- Job: the first reduction between a small motor and a rear wheel of a toy car.
- Driven by a nylon motor pinion: 9 teeth, module 0.5, 20 degrees, shifted +0.3, axis 12 mm away. It spans -1.5 to 3.5 mm along the axis.
- Drives a nylon wheel of 39 teeth, shifted -0.3, axis also 12 mm away, spanning 3.5 to 6.5 mm.
- Turns on a fixed 2 mm steel pin. Case ribs stand at -0.7 and 7.7 mm. A third rib, from 4 mm off the axis outward, has its face at 3.2 mm and can take thrust.
- Motor: 13,500 rpm, 5 mN m at stall.
- Needed: 200,000 a year. Dry rooms, greased once.

Both meshes have 12 mm between axes at module 0.5, so the teeth must add up to 48. That gives a 39-tooth wheel for the motor's pinion and a 9-tooth pinion for the next wheel, in one moulding. Both partners are nylon, so this gear is injection moulded in acetal.

The wheel is 3 mm wide and the pinion 4 mm, which covers the next wheel with half a millimetre to spare at each side. At stall the pinion carries 5 x 39/9 = 21.7 mN m, or 9.6 N at its 2.25 mm pitch radius. With a form factor of about 0.3 that is some 21 MPa at the tooth root, which acetal bears. The bore is 2.1 mm and leaves 0.7 mm under the pinion's teeth.

A 3.4 mm collar, 0.5 mm high, runs against the outer rib. The wheel's other face runs on the third rib, so the pinion's end stays at least 0.5 mm clear and can take the gate. A recess 1.4 mm deep thins the wheel between hub and rim.

The model, in CadQuery:

```python
"""First drive gear."""

import math
import cadquery as cq

MODULE = 0.5
PINION_Z = 12
SHIFT = 0.3
BACKLASH = 0.1
PRESSURE_ANGLE = 20
DRIVE_TEETH = [(9, 39), (9, 39), (10, 40)]  # pinion and wheel of each mesh from the motor on: 75 to 1, for turning on the spot
FACE = 3
PINION_FACE = 4
COLLAR = 0.5
GEAR_BOSS = 4.2
DRIVE_GEAR_BOSS = 3.4
GEAR_PIN = 2


def slope(degrees):
    return math.tan(math.radians(degrees))


def polar(r, angle):
    return r * math.cos(angle), r * math.sin(angle)


def involute(angle):
    return math.tan(angle) - angle


def teeth(count, z0, z1, module=MODULE):
    """Involute spur teeth; pinions are shifted outward and wheels inward, and the smallest are topped."""
    shift, pressure, pitch = SHIFT if count <= PINION_Z else -SHIFT, math.radians(PRESSURE_ANGLE), module * count / 2
    base, root, tip = pitch * math.cos(pressure), pitch - module * (1.25 - shift), pitch + module * (1 + shift - 0.2 * (count < 10))
    half = (math.pi / 2 + 2 * shift * math.tan(pressure) - BACKLASH / 2 / module) / count + involute(pressure)
    flank = [(r, half - involute(math.acos(min(base / r, 1)))) for r in (root, (max(root, base) + tip) / 2 - 0.15 * module, tip)]
    flanks = [[polar(r, math.tau * k / count + side * a) for r, a in flank[::-side]] for k in range(count) for side in (-1, 1)]

    start, middle, end = flanks[0]
    outline = cq.Workplane("XY", origin=(0, 0, z0)).moveTo(*start).threePointArc(middle, end)
    for start, middle, end in flanks[1:]:
        outline = outline.lineTo(*start).threePointArc(middle, end)
    return outline.close().extrude(z1 - z0)


def recess(count, face, hub, depth, module=MODULE):
    """Thins a wheel between its hub and its rim."""
    inner, outer, draft = hub / 2, (module * (count - 3) - 2.6) / 2, depth * slope(3)
    return (
        cq.Workplane("XZ")
        .polyline([(inner, face), (outer, face), (outer - draft, face + depth), (inner + draft, face + depth)])
        .close()
        .revolve(360, (0, 0, 0), (0, 1, 0))
    )


wheel = DRIVE_TEETH[0][1]
pinion = DRIVE_TEETH[1][0]
boss = DRIVE_GEAR_BOSS

result = (
    teeth(wheel, 0, FACE)
    .cut(recess(wheel, 0, GEAR_BOSS + 1, 1.4))
    .union(teeth(pinion, FACE, FACE + PINION_FACE))
    .union(cq.Workplane("XY").circle(boss / 2).extrude(-COLLAR))
    .faces(">Z")
    .workplane(origin=(0, 0, 0))
    .hole(GEAR_PIN + 0.1)
)
```
